- The outermost piece of a robot's welding torch. It leads shielding gas round the contact tip to the weld and takes the arc's heat and spatter.
- Datum: the insulator's shoulder is 0, forward positive, in mm.
- It screws onto the insulator by hand: M20×1.5 external thread from 0 to 17. The shoulder is Ø23.
- Gas enters from holes at 22, inside a part of Ø10.6.
- The contact tip is Ø8, tapers over its last 10 mm to Ø4.4, and ends at 67. It should stand slightly proud, so that the wire can be seen.
- The torch works between clamps, so a slim front helps.
- One per robot, 1,000 robots a year.

Arc heat decides the material. Copper carries it back along the wall quickly, and spatter sticks to it less than to steel. The shape is round throughout, so I turn it from bar.

The thread ends at 19 mm, 2 mm beyond the insulator's, so the nozzle seats on the shoulder and not on the thread's end. The first 3 mm are bored to Ø20.1 to clear the run-out of the insulator's thread at its shoulder, which leaves 16 mm of thread with its lead-in. The bore is Ø18.4, which is also the thread's core. It leaves a 2.3 mm wall and a wide ring for the gas in front of the holes.

From 43 mm the outside tapers from Ø23 to Ø18 to get between clamps. The bore narrows as well, to Ø15 over the last 3 mm, and keeps at least 1.5 mm of wall at the mouth. The nozzle ends at 65 mm, so the tip stands 2 mm proud. At the mouth about 156 mm² stay open round the tip.

The part in FreeCAD (millimetres):

```python
"""Gas nozzle. The insulator's shoulder, the brief's 0, is at Z = 5 here; forward is +Z."""

import FreeCAD as App
import Part
from FreeCAD import Vector

NOZZLE_D = 23
NOZZLE_BORE = 18.4
NOZZLE_START = 5
NOZZLE_END = 70
NOZZLE_THREAD = 20
NOZZLE_THREAD_END = 24


def turned(profile):
    """A half section of (radius, z), revolved about Z."""
    points = [Vector(r, 0, z) for r, z in profile]
    half = Part.Face(Part.makePolygon(points + points[:1]))
    return half.revolve(Vector(0, 0, 0), Vector(0, 0, 1), 360)


NOZZLE = [(NOZZLE_BORE / 2, NOZZLE_START + 3.8), (NOZZLE_THREAD / 2 + 0.05, NOZZLE_START + 3), (NOZZLE_THREAD / 2 + 0.05, NOZZLE_START),
          (NOZZLE_D / 2, NOZZLE_START), (NOZZLE_D / 2, 48), (9, NOZZLE_END), (7.5, NOZZLE_END), (7.5, NOZZLE_END - 3), (NOZZLE_BORE / 2, 52)]
less = Part.makeCylinder(NOZZLE_THREAD / 2, NOZZLE_THREAD_END - NOZZLE_START, Vector(0, 0, NOZZLE_START))

piece = turned(NOZZLE).cut(less)

result = piece.removeSplitter()
Part.show(result)
```
